Two upright rectangular tubes lie side by side overhead: the side rail of a cable runway and a bracket that hangs from it. This part holds them together without holes in either.

- The pair measures 19.05 x 38.1 mm bare and up to 19.4 x 38.3 mm coated, with edge rounds of about 2 mm.
- It goes on from above. Later the bracket's tube must drop out downwards while this part stays on the runway.
- One 1/4-20 x 1 1/4 inch hexagon bolt, with an 11.1 mm head, closes it below the tubes. It is tightened to 4 N m from one side, with no other loose piece.
- Cables pass above: rise at most 5 mm over the tubes, and hang at most 30 mm beneath them.
- Hanging load 100 N; dry indoor air.
- 40,000 a year.

A U of strip, open downwards, meets both the fitting and the removal. At 40,000 a year it suits a progressive die, with tapping and zinc plating after.

The legs stand 21.2 mm apart. One has a 7.1 mm plain hole; the other a tapped collar drawn 1.2 mm inward, giving 3.86 mm of thread, or three turns. The mouth is still 20 mm, so 19.4 mm of tube passes.

The bolt's centre is 44.8 mm below the crown's top, which puts the shank 0.7 mm under coated tubes. Half-round tips of 12.7 mm radius surround the holes and end 17 mm below the tubes.

At 4 N m the bolt pulls about 3150 N on a 6 mm lever, or 18.9 N m. The strip is S355 in a cold-forming grade, 2.66 x 25.4 mm, and folds at 16 N m. It therefore relies on head and thread to hold the tips square, which samples must prove.

The 3 mm inside bends fit round the tubes' top edges.

The part in CadQuery (millimetres):

```python
"""U-clamp, drawn upside down: +z points down in use. The crown's top lies on z = 0; the leg at +y is tapped, the one at -y has the plain hole."""

import cadquery as cq

CLAMP_T = 2.66
CLAMP_W = 25.4
CLAMP_MOUTH = 20  # from the collar to the other leg: the clamp drops over the coated tubes
CLAMP_BEND_R = 3  # the bends cradle the tubes' top corners
BOLT_DROP = 44.8  # from the top of the crown; the shank passes 0.7 under the tubes, and the collar just clears their corner
CLEAR_D = 7.1  # normal clearance for a 1/4 inch bolt
CORE_D = 5.2  # the collar's bore before tapping
COLLAR_H = 1.2  # with the leg, 3 turns of thread
CLAMP_GAP = CLAMP_MOUTH + COLLAR_H
CLAMP_SPAN = CLAMP_GAP + 2 * CLAMP_T
CLAMP_L = BOLT_DROP + CLAMP_W / 2
BOLT_D = 6.35

on_base = (True, True, False)
between_legs = cq.Workplane("XZ", origin=(0, 0, BOLT_DROP))

inside = (
    cq.Workplane("XY")
    .box(CLAMP_W, CLAMP_GAP, CLAMP_L, centered=on_base)
    .edges("|X and <Z")
    .fillet(CLAMP_BEND_R)
    .translate((0, 0, CLAMP_T))
)
# round tips
tips = cq.Workplane("XZ").slot2D(2 * CLAMP_L, CLAMP_W, 90).extrude(CLAMP_SPAN, both=True)
collar = (
    between_legs.workplane(offset=-CLAMP_GAP / 2)
    .circle((CORE_D + CLAMP_T) / 2)
    .extrude(COLLAR_H)
)
# tapped 1/4-20 UNC
tapped_hole = between_legs.circle(BOLT_D / 2).extrude(-CLAMP_SPAN)
plain_hole = between_legs.circle(CLEAR_D / 2).extrude(CLAMP_SPAN)

clamp = (
    cq.Workplane("XY")
    .box(CLAMP_W, CLAMP_SPAN, CLAMP_L, centered=on_base)
    .edges("|X and <Z")
    .fillet(CLAMP_BEND_R + CLAMP_T)
    .cut(inside)
    .intersect(tips)
    .union(collar)
    .cut(tapped_hole)
    .cut(plain_hole)
)

result = clamp
```
